- Job: close a DN40 CF port and hold a replaceable window. Datum: air face and axis.
- Port: ISO 3669, 69.9 mm across, 12.7 mm thick, six M6 bolts on 58.7 mm. Gasket 48.2 × 2 mm, knife tip on 41.9 mm, 0.65 mm deep; helium must get behind the gasket.
- Window: 25.4 × 5 mm, upper face 0.4 mm below datum, view at least 17 mm. It rests on an O-ring, 20.35 × 1.78 mm, squeezed about 23%.
- A clamp seats on the air face. Its six 6-32 screws, on 37.5 mm midway between bolts, reach 5.0 mm down.
- 4-40 studs may protrude 1.9 mm below datum, 21.2 mm from the axis, at 15° from a bolt and every 30° on.
- Loads: 42 N of air on the window; 20 N of optics, 60 mm out.
- 1.3e-8 mbar inside, bakes at 150 °C.
- 1,000 a year.

Vacuum, baking and a knife edge that must bite copper point to stainless steel, here 304. Nearly every working face is round, so I turn it from bar on both sides, then mill and drill the rest.

The pocket is 25.8 mm, giving the window 0.2 mm of play a side, and its wall is also the outer wall of the ring groove. The groove floor lies 1.35 mm below the window. A 20.8 mm lip stretches the ring 2% and backs it against the air, which pushes inward; it stops 0.4 mm short of the crystal. The bore is 19.1 mm.

The screw holes are blind so they can't leak. They are tapped 6.4 mm deep and leave 3.2 mm of steel under the drill point. Twelve reliefs, 3.2 mm across and 2 mm deep, clear the studs.

Two radial grooves, 1.3 mm deep, run from the recess to the rim. The clamped gasket's back is only 1.0 mm below the face, so helium gets past.

CAD program (build123d, mm):

```python
"""Flange."""

from math import radians, sqrt, tan
from build123d import *

FLANGE_D, FLANGE_T, RIM_CHAMFER = 69.9, 12.7, 0.7
BOLTS, BOLT_CIRCLE, BOLT_HOLE = 6, 58.7, 6.8
RECESS_D, RECESS_DEPTH = 48.3, 1.2  # takes the CF40 copper gasket
KNIFE_D, KNIFE_DEPTH, KNIFE_FLANK, KNIFE_BACK = 41.9, 0.65, 20, 70  # angles to the face
KNIFE_ROOT = 0.7  # flat between flank and wall, clear of the bitten gasket
LEAK_W, LEAK_DEPTH, LEAK_ANGLE = 1.5, 1.3, 30  # two grooves that lead helium behind the gasket
STUD_HOLE, STUD_DEPTH = 3.2, 2.0  # room for the ends of the 4-40 studs
APERTURE, BORE_CHAMFER = 19.1, 0.6
EDGE = 0.2  # chamfer at the mouths of holes and on the lips that the ring passes
RECESS_FLOOR = RECESS_DEPTH - FLANGE_T
KNIFE_TIP = KNIFE_DEPTH - FLANGE_T
KNIFE_FOOT_D = KNIFE_D - 2 * (RECESS_DEPTH - KNIFE_DEPTH) / tan(radians(KNIFE_BACK))
ROOT_FLOOR = KNIFE_TIP + ((RECESS_D - KNIFE_D) / 2 - KNIFE_ROOT) * tan(radians(KNIFE_FLANK))
WINDOW_T = 5.0
LIP_D = 20.8  # holds the ring by a stretch of 2%, and backs it against the air's pressure
POCKET_D = 25.8  # centres the window and is the outer wall of the ring groove
GLAND, LIP_GAP = 1.35, 0.4  # window to groove floor (23% squeeze) and to lip
WINDOW_BOTTOM = -LIP_GAP - WINDOW_T
SEAL_FLOOR, SEAL_LIP = WINDOW_BOTTOM - GLAND, WINDOW_BOTTOM - LIP_GAP
CAGE_SQUARE = 30.0
CAGE_ANGLE = 75
SCREWS, SCREW_CIRCLE, SCREW_ANGLE = 6, 37.5, 30
SCREW_D = 3.51
SCREW_CORE = 2.7
SCREW_TAP_DEPTH = 6.4
SCREW_DRILL_DEPTH = 7.8
DRILL_POINT = 140
BOLT_PLACES = PolarLocations(BOLT_CIRCLE / 2, BOLTS).locations
SCREW_PLACES = PolarLocations(SCREW_CIRCLE / 2, SCREWS, SCREW_ANGLE).locations
STUD_PLACES = PolarLocations(CAGE_SQUARE / sqrt(2), 2 * SCREWS, CAGE_ANGLE).locations  # however the clamp is turned


def blind_hole(core, depth, thread=None, thread_depth=None):
    """The room of a drilled hole below z = 0, chamfered and tapped if it has a thread."""
    wall = [(core / 2, 0)]
    if thread:
        wall = [(thread / 2 + EDGE, 0), (thread / 2, -EDGE), (thread / 2, -thread_depth), (core / 2, -thread_depth)]
    point = core / 2 / tan(radians(DRILL_POINT / 2))
    with BuildPart() as hole:
        with BuildSketch(Plane.XZ):
            Polygon((0, 0), *wall, (core / 2, -depth), (0, -depth - point), align=None)
        revolve(axis=Axis.Z)
    return hole.part


bore, rim = APERTURE / 2, FLANGE_D / 2
with BuildPart() as flange:
    # Turned section: seal lip and groove, window pocket, rim, gasket recess, knife edge
    with BuildSketch(Plane.XZ) as section:
        Polygon((bore, SEAL_LIP), (LIP_D / 2, SEAL_LIP), (LIP_D / 2, SEAL_FLOOR),
                (POCKET_D / 2, SEAL_FLOOR), (POCKET_D / 2, 0), (rim, 0), (rim, -FLANGE_T),
                (RECESS_D / 2, -FLANGE_T), (RECESS_D / 2, ROOT_FLOOR), (RECESS_D / 2 - KNIFE_ROOT, ROOT_FLOOR),
                (KNIFE_D / 2, KNIFE_TIP), (KNIFE_FOOT_D / 2, RECESS_FLOOR), (bore, RECESS_FLOOR), align=None)
        chamfer(section.vertices().group_by(Axis.X)[-1], RIM_CHAMFER)
        chamfer(section.vertices().sort_by_distance((bore, RECESS_FLOOR))[0], BORE_CHAMFER)
        for corner in (bore, SEAL_LIP), (LIP_D / 2, SEAL_LIP), (POCKET_D / 2, 0):
            chamfer(section.vertices().sort_by_distance(corner)[0], EDGE)
    revolve(axis=Axis.Z)
    # Bolt holes, chamfered on both faces
    with Locations(BOLT_PLACES):
        Hole(BOLT_HOLE / 2)
    chamfer(flange.edges(Select.LAST).filter_by(GeomType.CIRCLE), EDGE)
    # Screw holes are blind, so that none leaks into the chamber
    with Locations(SCREW_PLACES):
        add(blind_hole(SCREW_CORE, SCREW_DRILL_DEPTH, SCREW_D, SCREW_TAP_DEPTH), mode=Mode.SUBTRACT)
    # Stud reliefs, so that no stud jacks the clamp off its seat
    with Locations(STUD_PLACES):
        add(blind_hole(STUD_HOLE, STUD_DEPTH), mode=Mode.SUBTRACT)
    chamfer(flange.edges(Select.LAST).filter_by(GeomType.CIRCLE).group_by(Axis.Z)[-1], EDGE)
    # Leak-test grooves from the root of the flank to the rim
    with BuildSketch(Plane.XY.offset(-FLANGE_T)):
        Rectangle(FLANGE_D, LEAK_W, rotation=LEAK_ANGLE)
        Circle(RECESS_D / 2 - KNIFE_ROOT, mode=Mode.SUBTRACT)
    extrude(amount=LEAK_DEPTH, mode=Mode.SUBTRACT)

result = flange.part
```
